- Joins the steel hoop in a robot's skirt to its chassis plate.
- Datum: the robot's axis; radii are measured from it.
- The chassis plate is aluminium, 8 mm thick, with its edge at radius 248 mm and an M5 thread at radius 231 mm.
- The hoop is a steel bar 3 mm thick, from radius 253 to 256 mm, with its top level with the plate's top. A plastic skirt lies close round its outside, so nothing may stand out there.
- The screw is put in from above, with the skirt's front half in place.
- Load: 65 N at the hoop, up or down.
- Needed: 1,200 a year.

Plate and hoop are level on top, so a flat tab across both is enough. I laser-cut it from 5 mm S235, which welds to the hoop without trouble.

It runs from radius 222 to 255 mm and is 30 mm wide. The outer end is an arc that stops 1 mm short of the hoop's outer face. That step is too narrow for a weld, which would bulge out against the skirt, so the weld runs under the tab, along the hoop's inner face. The plate's edge is 5 mm away there, and a 3 mm fillet leaves 2 mm free. The inner corners have a 5 mm radius.

A 5.5 mm hole takes the M5 screw. When the hoop is pulled up, the tab bends about that screw: 65 N × 23.5 mm = 1.5 N m. The section through the hole is 24.5 mm wide and 5 mm thick, so the stress is about 15 MPa. An M5 × 12 screw has 7 mm in the plate's thread.

CAD program (FreeCAD, mm):

```python
"""Ring lug. Lies on the ring and on the chassis, and is screwed down from above."""

import math
import FreeCAD as App
import Part
from FreeCAD import Vector

CLEAR = {3: 3.4, 4: 4.5, 5: 5.5, 6: 6.6}
BOND = 0.15
SKIRT_WALL = 3.9
SKIRT = [(-15, 253, 253, 253, 2, 2), (60, 260, 260, 260, 2, 2), (160, 260, 260, 260, 2, 2), (300, 255, 258, 254, 2, 2), (500, 231, 237, 229, 2, 2),
         (700, 184, 191, 179, 2, 2), (840, 139, 141, 127, 2, 2), (920, 111, 109, 91, 2, 2), (980, 96, 91, 68, 2, 2), (1030, 93, 81, 64, 2, 2), (1120, 91, 70, 62, 2, 2)]
LUG_W = 30
LUG_T = 5
LUG_FROM = 222
LUG_SCREW_R = 231
RING_R = SKIRT[1][1] - SKIRT_WALL - BOND

# outline: straight sides, closed by an arc around the ring's axis
outer_r = RING_R - 1
half_w = LUG_W / 2
side_end = math.sqrt(outer_r**2 - half_w**2)
a = Vector(side_end, half_w, 0)
b = Vector(LUG_FROM, half_w, 0)
c = Vector(LUG_FROM, -half_w, 0)
d = Vector(side_end, -half_w, 0)
outline = Part.Wire([
    Part.LineSegment(a, b).toShape(),
    Part.LineSegment(b, c).toShape(),
    Part.LineSegment(c, d).toShape(),
    Part.Arc(d, Vector(outer_r, 0, 0), a).toShape(),
])
lug = Part.Face(outline).extrude(Vector(0, 0, LUG_T))

# round the two inner corners
corners = [e for e in lug.Edges
           if abs(e.CenterOfMass.x - LUG_FROM) < 0.01
           and abs(e.CenterOfMass.z - LUG_T / 2) < 0.01]
lug = lug.makeFillet(5, corners)

# screw hole
lug = lug.cut(Part.makeCylinder(CLEAR[5] / 2, LUG_T + 2, Vector(LUG_SCREW_R, 0, -1)))

result = lug
Part.show(result)
```
